The drone's legs come off by hand. This piece sits permanently on each leg tube, sets how far it goes into its socket, and stops it turning. 40,000 a year.

Take the socket's mouth as datum, on the tube's axis. The tube is 20 mm outside and has a 2.5 mm cross pin, 22 mm long, 7.5 mm below the mouth. The socket is 27 mm outside, with two opposed notches in its mouth, 4.2 mm wide and 3 deep, at right angles to the pin.

A locking collar of 27.1 mm bore comes up over this piece from below. Its two inward lugs are 24.1 mm apart and 6 mm wide, and pass in line with the pin. Once locked, the collar's floor is 11.2 mm below the mouth and presses a 1.5 mm rubber ring upward against this piece.

A hard landing pushes about 100 N up the tube.

Landing load has to go from tube to socket, so this is a thick ring with a flat top that bears on the socket's mouth. It is 10 mm long and 26.8 mm outside, inside the collar's bore. Its lower end leaves 1.2 mm for the 1.5 mm rubber ring, which is squeezed by a fifth and takes up the play.

Two teeth, 4 mm wide and 2.6 high, enter the socket's notches with 0.2 mm to spare and stop the leg turning.

The bore is 20.06 mm at its lower end and is glued to the tube. A notch from below drops over the cross pin, which sets height and angle while the glue cures and backs it up in a landing.

Flats 23.4 mm apart let the collar's lugs pass with 0.35 mm a side.

PA6-GF30 is injection moulded. The notch opens at 3.5 degrees a side, so a bar in the mould can cross the core and shut cleanly.

CAD program (build123d, mm):

```python
"""Leg ferrule."""

from math import atan2, copysign, cos, radians, tan
from build123d import *

BORE_DRAFT = 0.6
SHUT_OFF = 3.5  # the lean of an edge at which a mould's halves shut on each other
STRUT_D = 20
SOCKET_D = 27
CATCH_R = 11.7
FERRULE_H = 10
FERRULE_PIN = (2.5, 22)
FERRULE_PIN_Z = -7.5
CUT = Mode.SUBTRACT
FRONT = Plane.XZ


def rect(w, h, r=0, x=0, y=0):
    return [(x + i * w / 2, y + j * h / 2, r) for i, j in ((-1, -1), (1, -1), (1, 1), (-1, 1))]


def whole(half):
    return half + [(-x, y, r) for x, y, r in reversed(half)]


def outline(corners, z=0, inset=0, on=Plane.XY):
    """A sketch through rounded corners, inset from them, at height z over a plane."""
    points = [Vector(c[0], c[1], z) for c in corners]
    sense = copysign(1, sum(p.cross(q).Z for p, q in zip(points, points[1:] + points[:1])))
    bends = []
    for k, p in enumerate(points):
        a, b = (p - points[k - 1]).normalized(), (points[(k + 1) % len(points)] - p).normalized()
        turn = atan2(a.cross(b).Z, a.dot(b)) * sense
        p = p + Vector(-a.Y - b.Y, a.X + b.X) * (sense * inset / (1 + a.dot(b)))
        if len(corners[k]) < 3 or not corners[k][2]:
            bends.append([p])
            continue
        r = max(corners[k][2] - inset * copysign(1, turn), 0.2)
        reach = r * tan(abs(turn) / 2)
        bends.append([p - a * reach, p + (b - a).normalized() * (r / cos(turn / 2) - r), p + b * reach])
    edges = []
    for bend, following in zip(bends, bends[1:] + bends[:1]):
        if len(bend) == 3:
            edges.append(Edge.make_three_point_arc(*bend))
        if (following[0] - bend[-1]).length > 1e-5:
            edges.append(Edge.make_line(bend[-1], following[0]))
    return on.from_local_coords(Face(Wire(edges)))


def prism(corners, z0, z1, draft=0, inset=0, on=Plane.XY, edge=0):
    """An outline extruded from z0 to z1, narrowing by the draft, with its far edge rounded."""
    near = outline(corners, z0, inset, on)
    if draft:
        far = outline(corners, z1, inset + abs(z1 - z0) * tan(radians(draft)), on)
        solid = Solid.make_loft([near.outer_wire(), far.outer_wire()], ruled=True)
    else:
        solid = Solid.extrude(near, on.z_dir * (z1 - z0))
    if edge:
        solid = solid.fillet(edge, solid.faces().sort_by(Axis(on.origin, on.z_dir * (z1 - z0)))[-1].edges())
    return solid


def peg(d, z0, z1, draft=0, at=(0, 0), on=Plane.XY):
    """A boss or hole of diameter d at z0, narrowing by the draft toward z1."""
    base = Plane(on.from_local_coords((*at, z0)), x_dir=on.x_dir, z_dir=on.z_dir * (z1 - z0))
    height = abs(z1 - z0)
    if draft:
        return Solid.make_cone(d / 2, d / 2 - height * tan(radians(draft)), height, base)
    return Solid.make_cylinder(d / 2, height, base)


def ferrule_notch():
    """Sits on the strut's cross pin, which sets the ferrule's height and angle for gluing."""
    r = FERRULE_PIN[0] / 2 + 0.02
    flank = [(r + (FERRULE_PIN_Z - z) * tan(radians(SHUT_OFF)), z, corner) for z, corner in ((-FERRULE_H - 1, 0), (FERRULE_PIN_Z + r, 1.2))]
    return prism(whole(flank), -SOCKET_D, SOCKET_D, on=FRONT)


with BuildPart() as ferrule:
    add(peg(SOCKET_D - 0.2, 0, -FERRULE_H, 0.6))
    add(peg(SOCKET_D - 0.2, 0, 2.6, 2) & prism(rect(40, 4), 0, 2.6, 2))
    add([peg(STRUT_D + 0.06, -FERRULE_H, 3, -BORE_DRAFT), ferrule_notch()], mode=CUT)
    add(prism(rect(40, 2 * CATCH_R), 3, -FERRULE_H, 0.6), mode=Mode.INTERSECT)  # flats that pass the collar's lugs

result = ferrule.part
```
